If the controller of a robot fails, its turning base must hit something solid. This pin is what it hits, and it must give way before the castings do.

- Seat: a 38 mm bore, 47 mm deep, in an iron boss. Heights below are from the boss's face.
- An M8 set screw enters the bore from the side, 24 mm below the face.
- A polyurethane sleeve, 23.3 mm bore, 36 mm outside and 22 mm long, goes on stretched by 2 to 4 %.
- A 36 mm steel dog on the turning part strikes the sleeve from 29 mm up.
- The turning part's underside is 53 mm up.
- The drive can push with 16 kN, which must not fold the pin. The seats begin to yield above 60 kN.
- A bent pin is drawn out upwards, through a covered window in the turning part's floor, 43 by 71 mm, which is first turned to stand over it.
- 300 a year, plus spares.

The pin is a mechanical fuse, so it needs a ductile steel with a known yield point. I turn it from S355 bar and leave it soft.

The shank is 37.96 mm, 47 mm long, and fills the bore. Above it stands a 24 mm finger, 48 mm long, which stretches the sleeve by 3 % and stays 5 mm under the turning part.

The dog meets the sleeve at about 38 mm. A 2 mm chamfer at the finger's root moves the weakest section up, so the lever is 36 mm. S355 bar of this thickness yields at 345 MPa, so the finger folds at 24³/6 × 345 / 36 = 22.1 kN. That is above the drive's 16 kN and well under 60 kN, even after the steel hardens. Its skin yields from about 13 kN, so the pin should be inspected after any hit.

A groove 9 mm wide, down to 33 mm diameter, takes the set screw's tip. Loosen the screw and the pin lifts out.

The model, in build123d:

```python
"""Stop pin, upright: z = 0 is the shank's foot, and the boss's face is at z = 47."""

import math
from functools import cache
from build123d import *

SLIP = 0.04
PIN_D, PIN_SUNK, FINGER_D, FINGER_L = 38, 47, 24, 48
PIN_LOCK_Z = 23
PIN_LOCK_M = 8
PIN_GROOVE = 33


def broken(profile):
    """A profile's corners; a third number at a corner is its chamfer."""
    points = []
    for before, corner, after in zip([profile[-1], *profile], profile, [*profile[1:], profile[0]]):
        if len(corner) == 2:
            points.append(corner)
            continue
        for other in (before, after):
            part = corner[2] / math.dist(corner[:2], other[:2])
            points.append((corner[0] + part * (other[0] - corner[0]), corner[1] + part * (other[1] - corner[1])))
    return points


def spin(profile, at=Plane.XY, mode=Mode.ADD, rounds=()):
    """Revolves (radius, height) corners about the plane's normal; rounds: (corner, radius)."""
    with BuildSketch() as half:
        Polygon(*broken(profile), align=None)
        for k, r in rounds:
            fillet(half.vertices().sort_by_distance((*profile[k][:2], 0))[0], r)
    revolve(Plane(at.origin, at.x_dir, -at.y_dir) * half.sketch, Axis(at.origin, at.z_dir), mode=mode)


PIN_L, PIN_GROOVE_Z = PIN_SUNK + FINGER_L, (PIN_LOCK_Z - (PIN_LOCK_M + 1) / 2, PIN_LOCK_Z + (PIN_LOCK_M + 1) / 2)
PIN_PROFILE = [(0, 0), ((PIN_D - SLIP) / 2, 0, 1), ((PIN_D - SLIP) / 2, PIN_SUNK, 0.5), (FINGER_D / 2, PIN_SUNK, 2), (FINGER_D / 2, PIN_L, 1), (0, PIN_L)]


def screw_groove(d, outside, low, high):
    spin([(d / 2, low), (outside, low), (outside, high), (d / 2, high)], mode=Mode.SUBTRACT)


@cache
def make_stop_pin():
    with BuildPart() as stop:
        spin(PIN_PROFILE)
        screw_groove(PIN_GROOVE, PIN_D, *PIN_GROOVE_Z)
    return stop.part


result = make_stop_pin()
```
